A drone arm folds sideways at mid-length. This is the fixed half of its hinge, on the inner tube. Datum: x outwards from the pin, y and z from the tube axis.
- The 30 mm tube ends at x = −12, bonded and held by two 3 mm rivets at x = −33.
- Vertical 3.95 mm pin at y = −13.5.
- The moving half has two ears of 3.7 mm radius, 10.05 mm apart and 15 mm high overall. It swings 143° clockwise, and butts at x = 4.5 when straight.
- Its key, 8 mm high and 2 mm thick at y = 14.3, reaches back 7 mm.
- A sliding collar, bored 36.4 mm, locks the joint with a 38 × 2 mm thread between x = −14.5 and −5.
- 14.5 N m when locked; 51 N at 289.5 mm when folded.
- Leads pass in a 10 mm sleeve.
- 800 a year, for outdoor use.

Most surfaces are round about the tube axis, so I turn the part from 6061-T6 bar at both ends, then mill the neck and ream the pin hole. Hard anodising protects thread and tongue from wear.

The socket is bored 30.2 mm, for a glue line of 0.1 mm, inside a 33 mm sleeve. In front of the thread a 31 mm neck ends in a rim 2 mm wide, the only place where the halves butt. At the greatest radius, a given collar force resists the most bending.

The neck is notched above and below to leave a 10 mm tongue for the ears, and cut away to let them swing 148°, past the stop. An 8.25 mm slot takes the key, so twist does not reach the pin. Behind the pin the thread is milled flat, 16.6 mm from the axis, where the folded arm's collar comes near. The 14 mm bore is rounded at its mouth and funnelled towards the tube, to spare the leads.

The part in build123d (millimetres):

```python
"""Threaded hinge half."""

from math import asin, ceil, cos, degrees, radians, sin, tan
from build123d import *

EDGE = 0.3  # edge break
LEAD_IN = 0.5
PIN_OFFSET = 13.5
SLEEVE_D = 33
SOCKET_BORE = 30.2  # for 30 mm tube, which goes in buttered with epoxy: a bond line of 0.1 to 0.15 on bare, abraded metal
WIRE_BORE, WIRE_EDGE_R, WIRE_FUNNEL = 14, 2, 5  # passes two 12 AWG leads and a signal pair in a 10 mm sleeve; rounded where they bend
JOINT_FACE = 4.5
LAND_D = 27  # the halves butt only on the rim outside it, where the collar's force holds the greatest moment
INNER_SLEEVE_END, INNER_RIVET_X = -42, -33
INNER_TUBE_END = -12
THREAD_D, THREAD_PITCH = 38, 2  # a shallow trapezoidal thread, right-handed
THREAD_ROOT_D, THREAD_TIP, THREAD_ANGLE = 36, 0.8, 30  # its groove; both threads are gauged, with crest and root 0 to 0.1 into the metal
THREAD_BACK, THREAD_FRONT, THREAD_CONE, THREAD_CHAMFER = -14.5, -5, 2, 1
THREAD_START = -19  # middle of the groove on the side opposite the pin
THREAD_FLAT = 16.6  # behind the pin, where the folded arm's collar comes near
NECK_D = 31
KNUCKLE_R, KNUCKLE_GAP, KNUCKLE_FILLET = 3.7, 0.4, 2
TONGUE_T = 10
TONGUE_LEAD_ARC = 135
SWING_ROOM = 148  # the knuckle is still free when the arm has reached its folded stop
KEY_W = 8
KEY_L = 7
KEY_SLOT_W, KEY_SLOT_DEPTH, KEY_SLOT_FLOOR = KEY_W + 0.25, KEY_L + 0.5, 11
PIN_HOLE_D = 4
RIVET_HOLE_D = 3.1


def turned(point, angle):
    c, s = cos(radians(angle)), sin(radians(angle))
    return point[0] * c - point[1] * s, point[0] * s + point[1] * c


def swing_room():
    """Seen from above, about the pin: what the forked half sweeps. The tongue's front runs straight on into the neck's floor, so the leads meet no edge."""
    side, reach = KNUCKLE_R + KNUCKLE_GAP, KNUCKLE_R + KNUCKLE_FILLET
    back = -SWING_ROOM - degrees(asin((KNUCKLE_R - KNUCKLE_FILLET) / reach))
    run_out = turned((reach * cos(radians(back + SWING_ROOM)), -KNUCKLE_R), -SWING_ROOM)
    far = turned((THREAD_D, -KNUCKLE_R), -SWING_ROOM)
    with BuildSketch() as room:
        with BuildLine():
            RadiusArc((reach, side), (KNUCKLE_R, side - KNUCKLE_FILLET), -KNUCKLE_FILLET)
            Line((KNUCKLE_R, side - KNUCKLE_FILLET), (KNUCKLE_R, 0))
            ThreePointArc((KNUCKLE_R, 0), (0, -KNUCKLE_R), turned((KNUCKLE_R, 0), back))
            RadiusArc(turned((KNUCKLE_R, 0), back), run_out, -KNUCKLE_FILLET)
            Polyline(run_out, far, (2 * reach, far[1]), (2 * reach, side), (reach, side))
        make_face()
    return room.sketch


def fork_room():
    """Seen from above, about the pin: the notch over and under the tongue."""
    with BuildSketch() as room:
        with Locations((THREAD_FRONT, KNUCKLE_R + KNUCKLE_GAP)):
            RectangleRounded(THREAD_D / 2, THREAD_D / 2, KNUCKLE_FILLET, align=(Align.MIN, Align.MAX))
    return room.sketch


def thread_groove(root, mouth):
    """One turn of the thread's groove about x, from its root radius to past the crests."""
    wide = THREAD_TIP + 2 * abs(mouth - root) * tan(radians(THREAD_ANGLE / 2))
    with BuildPart(mode=Mode.PRIVATE) as groove:
        with BuildLine() as path:
            Helix(THREAD_PITCH, THREAD_PITCH, root)
        with BuildSketch(Plane.XZ):
            Polygon((root, -THREAD_TIP / 2), (mouth, -wide / 2), (mouth, wide / 2), (root, THREAD_TIP / 2), align=None)
        sweep(path=path.line, is_frenet=True)
    return Plane.YZ * groove.part


sleeve, thread, neck, socket, bore = SLEEVE_D / 2, THREAD_D / 2, NECK_D / 2, SOCKET_BORE / 2, WIRE_BORE / 2
at_pin, groove = Pos(0, -PIN_OFFSET), thread_groove(THREAD_ROOT_D / 2, thread + EDGE)
with BuildPart() as half:
    with BuildSketch() as profile:
        Polygon((INNER_SLEEVE_END, socket + LEAD_IN), (INNER_SLEEVE_END + LEAD_IN, socket), (INNER_TUBE_END, socket), (INNER_TUBE_END, bore + WIRE_FUNNEL),
                (INNER_TUBE_END + WIRE_FUNNEL, bore), (KNUCKLE_R, bore), (KNUCKLE_R, LAND_D / 2), (JOINT_FACE, LAND_D / 2), (JOINT_FACE, neck), (THREAD_FRONT, neck),
                (THREAD_FRONT, thread - THREAD_CHAMFER), (THREAD_FRONT - THREAD_CHAMFER, thread), (THREAD_BACK, thread), (THREAD_BACK - THREAD_CONE, sleeve),
                (INNER_SLEEVE_END + EDGE, sleeve), (INNER_SLEEVE_END, sleeve - EDGE), align=None)
        fillet(profile.vertices().sort_by_distance((KNUCKLE_R, bore))[0], WIRE_EDGE_R)
    revolve(axis=Axis.X)
    for turn in range(ceil((THREAD_FRONT + THREAD_TIP - THREAD_START) / THREAD_PITCH)):
        add(Pos(THREAD_START + turn * THREAD_PITCH, 0, 0) * groove, mode=Mode.SUBTRACT)
    with Locations((0, -THREAD_FLAT, 0)):
        Box(-2 * INNER_SLEEVE_END, THREAD_D, THREAD_D, align=(Align.CENTER, Align.MAX, Align.CENTER), mode=Mode.SUBTRACT)
    with Locations(at_pin):
        Cylinder(KNUCKLE_R, TONGUE_T)
    extrude(at_pin * swing_room(), thread, both=True, mode=Mode.SUBTRACT)
    for side in (1, -1):
        face = side * TONGUE_T / 2
        extrude(Pos(0, 0, face) * at_pin * fork_room(), thread, dir=(0, 0, side), mode=Mode.SUBTRACT)
        with BuildSketch(Plane.XZ.offset(PIN_OFFSET)):  # lead-in for the ear
            Polygon((KNUCKLE_R - 2 * EDGE, face + side * EDGE), (KNUCKLE_R + EDGE, face + side * EDGE), (KNUCKLE_R + EDGE, face - 2 * side * EDGE), align=None)
        revolve(axis=Axis((0, -PIN_OFFSET, 0), (0, 0, -1)), revolution_arc=TONGUE_LEAD_ARC, mode=Mode.SUBTRACT)
    with BuildSketch(Plane.YZ.offset(JOINT_FACE)):  # slot for the key
        with Locations((KEY_SLOT_FLOOR, 0)):
            RectangleRounded(KEY_SLOT_FLOOR, KEY_SLOT_W, KNUCKLE_FILLET, align=(Align.MIN, Align.CENTER))
    extrude(amount=-KEY_SLOT_DEPTH, mode=Mode.SUBTRACT)
    with BuildSketch(Plane.XZ):  # its lead-in
        flank = [(JOINT_FACE - LEAD_IN, KEY_SLOT_W / 2), (JOINT_FACE, KEY_SLOT_W / 2 + LEAD_IN)]
        Polygon(*[(x, -z) for x, z in flank], *flank[::-1], align=None)
    extrude(amount=-thread, mode=Mode.SUBTRACT)
    with Locations(at_pin):
        Cylinder(PIN_HOLE_D / 2, TONGUE_T + 1, mode=Mode.SUBTRACT)
    with Locations((INNER_RIVET_X, 0, 0)):
        Hole(RIVET_HOLE_D / 2)

result = half.part
```
